This body carries a 3.5 inch drive (101.6 ±0.25 wide, 147 long, 26.1 mm high, 0.8 kg) in a server bay 109.6 mm wide, with trays at 27.7 mm pitch; 500,000 are needed a year. The body lies floor up, with the drive's underside against the floor. From the body's front edge and the bay's centre, seen from the front, the drive's connector end lies 173 mm back and its centre 1.95 mm left; its 6-32 side holes are 42.9 and 144.5 mm back, 6.35 mm from its underside, with 3.9 mm spacers on the right. A front unit 107.48 mm wide is screwed in 14.5 mm back, 4.5 mm above and below mid-height, and pushes on the front edge with 50 N; a light guide's 3 mm pegs enter the right side 74, 99 and 124 mm back at mid-height; and a lever nose sweeps 9.5 mm round a pivot 48 mm left and 2 mm ahead, through 65° from about straight left toward the back, where it reaches 7.1 mm behind the front edge.

Pitch less drive leaves 1.6 mm for floor and running gap, so I fold floor and rails from 0.76 mm galvanised DX51D in a progressive die. The pan is 27.5 mm high and 109 mm wide.

Dimples 1 mm deep at the drive's holes reach the drive on the left and the spacers on the right, and sink the screw heads out of the bay wall's way. The pocket comes to 101.6 mm.

To grip any drive in tolerance without bowing the floor, the right rail, behind its fixed front end, is parted from it by a long gap and hangs on four links 1.4 mm wide. Their legs lie along the rail, so they bend sideways but hold lengthwise. At the ends of the tolerance I expect them to take a slight set.

The front left corner is cut away for the lever's nose. Windows and slots take about 45 g out of the floor. The other screw and peg holes are countersunk, so that no screw or peg stands outside the rails.

CAD program (CadQuery, mm):

```python
"""Pan, lying floor up: x to the right from the bay's centre, y back from the floor's front edge, z up from the rails' free edges."""

import math

import cadquery as cq

WIDTH, HEIGHT = 109, 27.5
MID = HEIGHT / 2  # the front unit's screws and the light guide's pegs are placed from this height
SHEET, FOLD_R, NICK_R = 0.76, 1, 0.4
RAIL_X = WIDTH / 2 - SHEET
FOLD_X, FOLD_Z = RAIL_X - FOLD_R, HEIGHT - SHEET - FOLD_R
FOLD_START, FLOOR_END, TAB_END, CORNER_Y = 12.4, 173, 178.7, 7.3
RAIL_START, RAIL_END, RAIL_TOP = 11, 183, HEIGHT - 2.2
GAP_X, SLIT, LINK, KNEE_R = 44.3, 1, 1.4, 1.9
X0, X1, X2, X3 = GAP_X, GAP_X + SLIT, GAP_X + SLIT + LINK, GAP_X + 2 * SLIT + LINK  # floor's edge, link's two edges, rail strip's edge
EDGE_X, RELIEF_X = 53.3, 52.3  # a relief where each fold begins
FRONT_LEFT = [(-42.1, 0, NICK_R), (-42.1, 1.3, 1), (-48.5, 8.9, NICK_R), (-49.2, 8.3, NICK_R),
              (-48.3, CORNER_Y, NICK_R), (-EDGE_X, CORNER_Y, 0.8)]  # the nick in this corner is a punch wide
RELIEF = [(EDGE_X, FOLD_START - SLIT, NICK_R), (RELIEF_X, FOLD_START - SLIT, NICK_R), (RELIEF_X, FOLD_START, NICK_R)]
FLOOR_FRONT = {-1: FRONT_LEFT + [(-x, y, r) for x, y, r in RELIEF], 1: [(EDGE_X, 0, 0.8)] + RELIEF}  # from the middle to each fold
FLOOR_REAR = [(X1, FLOOR_END, 3), (X1, 158.8, NICK_R), (X0, 158.8, NICK_R), (X0, TAB_END, 2), (3.5, TAB_END, 2), (3.5, FLOOR_END, 1)]
RAIL = [(FOLD_START, RAIL_TOP, NICK_R), (RAIL_START, RAIL_TOP, NICK_R), (RAIL_START, 0, 1), (171, 0, 3),
        (RAIL_END, 8, 2), (RAIL_END, 20, 2), (180, RAIL_TOP, 1), (FLOOR_END, RAIL_TOP, NICK_R)]
FLEXURE_GAPS = [[corner if len(corner) == 3 else (*corner, NICK_R) for corner in gap] for gap in (  # between one link and the next
    [(X0, 113.5), (X1, 113.5), (X1, 127.3, KNEE_R), (X3, 127.3), (X3, 170.3), (X2, 170.3), (X2, 155.2, KNEE_R), (X0, 155.2)],
    [(X3, 124.8), (X2, 124.8), (X2, 110, KNEE_R), (X0, 110), (X0, 81.3), (X2, 81.3, KNEE_R), (X2, 66.8), (X3, 66.8)],
    [(X1, 77.5), (X0, 77.5), (X0, 37), (X2, 37, KNEE_R), (X2, 22.3), (X3, 22.3), (X3, 64.6), (X1, 64.6, KNEE_R)])]
CURVE_Y, CURVE_END, CURVE_R = 16.6, 33.5, 6
FOLD_NOTCHES = {-1: [(15.2, 16.2), (68.8, 72.6), (84.4, 89.7), (147, 151.4), (162, 167.4)], 1: [(29, 58), (123.3, 130.5), (147, 153.3)]}
SLOT_W, SLOT_X, SLOT_PITCH = 3.2, -48.4, 6.25
BRIDGE_W, BRIDGE_Y, BRIDGE_PITCH = 3, 78.7, 15.3
HALVES, LONG, THIRDS, SHORT = [(0, 3), (3, 6)], [(0, 4), (4, 6)], [(0, 2), (2, 5), (5, 6)], [(0, 1), (2, 3), (5, 6)]  # from bridge to bridge
COLUMNS = [LONG, HALVES, THIRDS, HALVES, LONG, HALVES, THIRDS, SHORT, SHORT, HALVES, THIRDS, HALVES, LONG, HALVES, THIRDS]
SLOTS = [(SLOT_X + i * SLOT_PITCH, BRIDGE_Y + (a + b) / 2 * BRIDGE_PITCH, (b - a) * BRIDGE_PITCH - BRIDGE_W)
         for i, column in enumerate(COLUMNS) for a, b in column]
ROUND_D, ROUND_HOLES = 5.2, [(SLOT_X + 7.5 * SLOT_PITCH, y) for y in (100, 146)]
WINDOW_W, WINDOW_L, WINDOW_R = 27.3, 17.5, 1
WINDOWS = [(-35.3 + 31.3 * i, 26.4 + 21.6 * j) for i in range(3) for j in range(3) if (i, j) != (1, 2)]
DRIVE_END, DRIVE_PITCH = 28.5, 101.6
DRIVE_YS, DRIVE_Z = (FLOOR_END - DRIVE_END, FLOOR_END - DRIVE_END - DRIVE_PITCH), HEIGHT - SHEET - 6.35
DRIVE_HOLE, DIMPLE_D, DIMPLE_H = 4, 6, 1
SCREW_HEAD = 4.7
SCREW_HOLE = 3.6
SCREW_Y, SCREW_ZS = 14.5, (-4.5, 4.5)
STAKE_HOLE = 3.3
STAKE_HEAD = 4.4
STAKE_YS = (74, 99, 124)


def outline(corners):
    """A face from its corners, each (u, v) or (u, v, radius)."""
    points = [c[:2] for c in corners]
    face = cq.Sketch().polygon(points + points[:1])
    for u, v, radius in [c for c in corners if len(c) == 3]:
        face = face.reset().vertices(cq.selectors.NearestToPointSelector((u, v, 0))).fillet(radius)
    return face.reset()


def curved_slit(end_x):
    return [(X0, CURVE_END, NICK_R), (X0, CURVE_Y, CURVE_R + SLIT), (end_x, CURVE_Y, NICK_R), (end_x, CURVE_Y + SLIT, NICK_R),
            (X1, CURVE_Y + SLIT, CURVE_R), (X1, CURVE_END, NICK_R)]


def dimples(x):
    """Cones that widen toward the outside and end at x."""
    cone = cq.Solid.makeCone(DIMPLE_D / 2, DIMPLE_D / 2 + DIMPLE_H, DIMPLE_H)
    return (cq.Workplane("YZ", origin=(x - DIMPLE_H, 0, 0))
            .pushPoints([(y, DRIVE_Z) for y in DRIVE_YS])
            .eachpoint(cone, useLocalCoordinates=True))


# Two rails with their folds and dimples
DIAGONAL = math.sqrt(0.5)
fold = (
    cq.Workplane("XZ", origin=(0, FLOOR_END, 0))
    .moveTo(FOLD_X, FOLD_Z + FOLD_R)
    .lineTo(FOLD_X, HEIGHT)
    .threePointArc((FOLD_X + (FOLD_R + SHEET) * DIAGONAL, FOLD_Z + (FOLD_R + SHEET) * DIAGONAL), (WIDTH / 2, FOLD_Z))
    .lineTo(RAIL_X, FOLD_Z)
    .threePointArc((FOLD_X + FOLD_R * DIAGONAL, FOLD_Z + FOLD_R * DIAGONAL), (FOLD_X, FOLD_Z + FOLD_R))
    .close()
    .extrude(FLOOR_END - FOLD_START)
)
rails = (
    cq.Workplane("YZ", origin=(RAIL_X, 0, 0))
    .placeSketch(outline(RAIL + [(FLOOR_END, FOLD_Z), (FOLD_START, FOLD_Z)]))
    .extrude(SHEET)
    .union(fold)
    # Dimples that seat the drive or its spacers, and sink the screws' heads
    .union(dimples(RAIL_X))
    .cut(dimples(WIDTH / 2))
    .mirror("YZ", union=True)
)

# Floor
floor_plane = cq.Plane(origin=(0, 0, HEIGHT - SHEET))
holes = cq.Workplane(floor_plane)
for x, y, length in SLOTS:
    holes = holes.moveTo(x, y).slot2D(length, SLOT_W, 90)
holes = holes.pushPoints(ROUND_HOLES).circle(ROUND_D / 2).extrude(SHEET)
windows = (
    cq.Workplane(floor_plane)
    .pushPoints(WINDOWS)
    .rect(WINDOW_W, WINDOW_L)
    .extrude(SHEET)
    .edges("|Z")
    .fillet(WINDOW_R)
)
gaps = cq.Workplane(floor_plane).placeSketch(*[outline(gap) for gap in FLEXURE_GAPS]).extrude(SHEET)
floor = (
    cq.Workplane(floor_plane)
    .placeSketch(outline(FLOOR_FRONT[-1][::-1] + FLOOR_FRONT[1] + [(FOLD_X, FOLD_START), (FOLD_X, FLOOR_END)]
                         + FLOOR_REAR + [(-FOLD_X, FLOOR_END), (-FOLD_X, FOLD_START)]))
    .extrude(SHEET)
    .cut(holes)
    .cut(windows)
    .cut(gaps)
)
pan = rails.union(floor)

# The front link's slit runs on through the fold
pan = pan.cut(cq.Workplane(origin=(0, 0, RAIL_TOP)).placeSketch(outline(curved_slit(WIDTH))).extrude(HEIGHT))
for side, notches in FOLD_NOTCHES.items():
    pan = pan.cut(
        cq.Workplane("YZ", origin=(side * RELIEF_X, 0, 0))
        .placeSketch(*[outline([(y0, RAIL_TOP, NICK_R), (y1, RAIL_TOP, NICK_R), (y1, HEIGHT), (y0, HEIGHT)])
                       for y0, y1 in notches])
        .extrude(side * WIDTH)
    )

# Holes for the drive's screws, the front unit's screws and the light guide's pegs
pan = pan.cut(
    cq.Workplane("YZ")
    .pushPoints([(y, DRIVE_Z) for y in DRIVE_YS])
    .circle(DRIVE_HOLE / 2)
    .extrude(WIDTH, both=True)
)
for side in (-1, 1):
    screw_plane = cq.Plane(origin=(side * WIDTH / 2, SCREW_Y, MID), xDir=(0, 1, 0), normal=(side, 0, 0))
    pan = (
        pan.copyWorkplane(cq.Workplane(screw_plane))
        .pushPoints([(0, z) for z in SCREW_ZS])
        .cskHole(SCREW_HOLE, SCREW_HEAD, 90, SHEET)
    )
pan = (
    pan.copyWorkplane(cq.Workplane("YZ", origin=(WIDTH / 2, 0, MID)))
    .pushPoints([(y, 0) for y in STAKE_YS])
    .cskHole(STAKE_HOLE, STAKE_HEAD, 90, SHEET)
)

result = pan
```
